In two joints of a welding robot this part holds the outer ring of a crossed-roller bearing, 180 mm across, in its casting; the bearing's end face is the datum, and the stationary ring shows there from 151 to 180 mm diameter. The casting's face lies 0.5 mm below the datum and has sixteen M6 threads on a 194 mm circle, while a gear wheel turns above, with an annular groove from 140 to 218 mm diameter and 15 mm deep from the datum. The joint sees up to 1,600 N m of tilting moment and runs in oil; with two in each robot, 800 are needed a year.

A tilting moment of 1,600 N m loads the worst screw with 4 × 1,600 / (16 × 0.194) = 2.1 kN. An M6 screw drawn up to about 5 kN covers that, as long as the ring presses on the bearing and not on the casting.

The bore is 164 mm, so the ring overlaps the bearing by 8 mm all round. The 0.5 mm gap under it must stay open. I make it 13 mm thick in C45: by estimate the screws then roll its outer edge down by less than 0.3 mm.

With 210 mm outside diameter it clears the turning groove by 4 mm at the rim and 2 mm at the top. The screw heads sit in 11 mm counterbores, 6.5 mm deep, so nothing stands up toward the wheel. It is a plain turned ring with sixteen drilled holes.

The model, in build123d:

```python
"""Clamp ring."""

import math
from build123d import *

X, Y, Z = Vector(1, 0, 0), Vector(0, 1, 0), Vector(0, 0, 1)
CUT = Mode.SUBTRACT
SEAT_CUTTER = (50, 4)  # diameter and width of the cut that gives a screw head a flat seat behind a drafted flange
CLEARANCE = {3: 3.4, 4: 4.5, 5: 5.5, 6: 6.6, 8: 9, 10: 11}
CLAMP_BOLT_CIRCLE = 194
PLANES = {"x": Plane.YZ, "y": Plane.XZ, "z": Plane.XY}


def level(axis, at):
    """The sketch plane across an axis: (y, z) across x, (x, z) across y, (x, y) across z."""
    return PLANES[axis].offset(-at if axis == "y" else at)


def on(axis, at, spots):
    return [level(axis, at).from_local_coords(tuple(spot)[:2]) for spot in spots]


def polar(radius, angle, about=(0, 0)):
    return (about[0] + radius * math.cos(math.radians(angle)), about[1] + radius * math.sin(math.radians(angle)))


def bolt_circle(d, count, first=0, about=(0, 0)):
    return [polar(d / 2, first + k * 360 / count, about) for k in range(count)]


def outline(*points):
    """A polygon; a third number rounds that corner."""
    if sum(a[0] * b[1] - a[1] * b[0] for a, b in zip(points, points[1:] + points[:1])) < 0:
        points = points[::-1]
    with BuildSketch() as sketch:
        Polygon(*[point[:2] for point in points], align=None)
        for u, v, radius in (point for point in points if len(point) > 2):
            fillet(sketch.vertices().sort_by_distance((u, v, 0))[0], radius)
    return sketch.sketch


def chamfered(profile):
    """A half section (radius, level); a third number chamfers that corner."""
    points = []
    for before, point, after in zip(profile[-1:] + profile[:-1], profile, profile[1:] + profile[:1]):
        if len(point) == 2:
            points.append(point)
        else:
            for other in (before, after):
                share = point[2] / math.dist(point[:2], other[:2])
                points.append((point[0] + (other[0] - point[0]) * share, point[1] + (other[1] - point[1]) * share))
    return points


def stand(at, way, across=None):
    """The place of a piece whose z points along way and whose x points across."""
    return Location(Plane(origin=at, z_dir=way, x_dir=across if across is not None else Y if abs(Vector(way).X) > 0.5 else X))


def turn(profile, at=(0, 0, 0), way=Z, mode=Mode.ADD):
    """Revolves a half section about the line through at along way."""
    revolve(stand(at, way) * (Plane.XZ * outline(*chamfered(profile))), Axis(at, way), mode=mode)


def ring(inner, outer, low, high, edge=0.5):
    return [(inner / 2, low, edge), (outer / 2, low, edge), (outer / 2, high, edge), (inner / 2, high, edge)]


def turned(profile):
    with BuildPart() as piece:
        turn(profile)
    return piece.part


def drilled(spots, way, d, depth, head=None, sink=0):
    return dict(kind="drill", spots=[Vector(s) for s in spots], way=way, d=d, depth=depth, head=head, sink=sink)


def cleared(spots, way, screw, thickness, head=None, sunk=False):
    return drilled(spots, way, CLEARANCE[screw], thickness + 0.5, head, 2.24 * screw if sunk else 0)


def cut_profile(cut):
    if cut["kind"] == "seat":
        return [(0, 0), (SEAT_CUTTER[0] / 2, 0), (SEAT_CUTTER[0] / 2, SEAT_CUTTER[1]), (0, SEAT_CUTTER[1])]
    if cut["kind"] == "bore":
        steps, mouth, point = list(cut["steps"]), 0.5, 0
    else:
        steps, point = [(cut["d"], cut["depth"])], 0.3 * cut["d"]
        for word in ("tap", "ream"):
            if word in cut:
                steps.insert(0, (cut[word], cut[word + "_depth"]))
        if cut["head"]:
            steps.insert(0, cut["head"])
        mouth = (cut["sink"] - steps[0][0]) / 2 if cut["sink"] else 0
    r = steps[0][0] / 2
    profile, top = [(0, 0), (r + mouth, 0)] if mouth else [(0, 0)], mouth
    for d, depth in steps:
        profile, top = profile + [(d / 2, -top), (d / 2, -depth)], depth
    return profile + [(0, -top - point)]


def machine(cuts):
    """Takes bores and holes out of the piece that is being built."""
    for cut in cuts:
        if cut["kind"] != "face":
            tool = turned(cut_profile(cut))
            add([stand(spot, cut["way"]) * tool for spot in cut["spots"]], mode=CUT)


CLAMP_RING, CLAMP_SCREWS, CLAMP_SINK = (164, 210, 0, 13), bolt_circle(CLAMP_BOLT_CIRCLE, 16), 6.5
CLAMP_RING_CUTS = [cleared(on("z", CLAMP_RING[3], CLAMP_SCREWS), Z, 6, CLAMP_RING[3], head=(11, CLAMP_SINK))]

with BuildPart() as clamp:
    turn(ring(*CLAMP_RING))
    machine(CLAMP_RING_CUTS)

result = clamp.part
```
